Our filter cabinet is 712 mm square and its underside is 699 mm above the floor. It needs a support at each corner, removable for shipping.

Datums are the floor and the two outer side faces that meet at the corner. From the body hangs a welded corner angle, 5 mm thick, with its outer faces 5 mm inside the cabinet's sides. It spans 543 to 699 mm above the floor and ends 102 mm from the corner. Each of its faces has two M10 bolts, 62 mm from the corner, at 573 and 649 mm height. At the floor the support stands on a 5 mm plate, 102 mm square, flush with the outer faces.

The loaded cabinet weighs up to 273 kg. On an uneven floor two supports may carry it all, 1,340 N each. Expect coolant splashes and trolley knocks. 1,600 a year.

An angle wraps the outside of the hanging corner piece and brings its own outer faces flush with the cabinet. Bolts in both faces hold it in both directions.

It is 5 mm S235, laser-cut with its holes and folded once, with 102 mm flanges that match the floor plate. It is 672 mm long and ends 677 mm above the floor. That overlaps the corner piece by 134 mm and leaves 22 mm under the cabinet. Four 11 mm holes take the M10 bolts.

The weight does not set the thickness. Across the bolt holes the section is still about 870 mm², so 1,340 N is only 1.5 MPa. With 5 mm, the leg matches both the plate it is welded to and the angle it is bolted to. The fold gives the stiffness against knocks, and powder coat keeps off coolant.

The part in OpenSCAD (millimetres):

```openscad
// Leg. Its lower end lies on z = 0, which is 5 above the floor, on top of the floor plate.

$fn = 96;

PLATE = 5;
HALF = 356;
LEG_W = 102;
LEG_TOP = 677;
LEG_BOLT_AT = 294;
LEG_BOLT_Z = [649, 573];
CLEAR = 11;  // for M10

bottom = PLATE;
top = LEG_TOP;

// A square with its corner at the origin rounded.
module rounded_corner(size, radius) {
    hull() {
        translate([radius, radius]) circle(radius);
        translate([radius, 0]) square([size - radius, size]);
        translate([0, radius]) square([size, size - radius]);
    }
}

// The section of a bent sheet: the metal lies inside the two outer faces.
module folded(width, thickness) {
    difference() {
        rounded_corner(width, 2 * thickness);
        translate([thickness, thickness]) rounded_corner(width, thickness);
    }
}

module pierce(diameter, depth = PLATE + 1) {
    cylinder(d = diameter, h = 2 * depth, center = true);
}

module angle() {
    difference() {
        linear_extrude(top - bottom) folded(LEG_W, PLATE);
        for (z = LEG_BOLT_Z) {
            translate([HALF - LEG_BOLT_AT, 0, z - bottom]) rotate([-90, 0, 0]) pierce(CLEAR);
            translate([0, HALF - LEG_BOLT_AT, z - bottom]) rotate([0, 90, 0]) pierce(CLEAR);
        }
    }
}

angle();
```
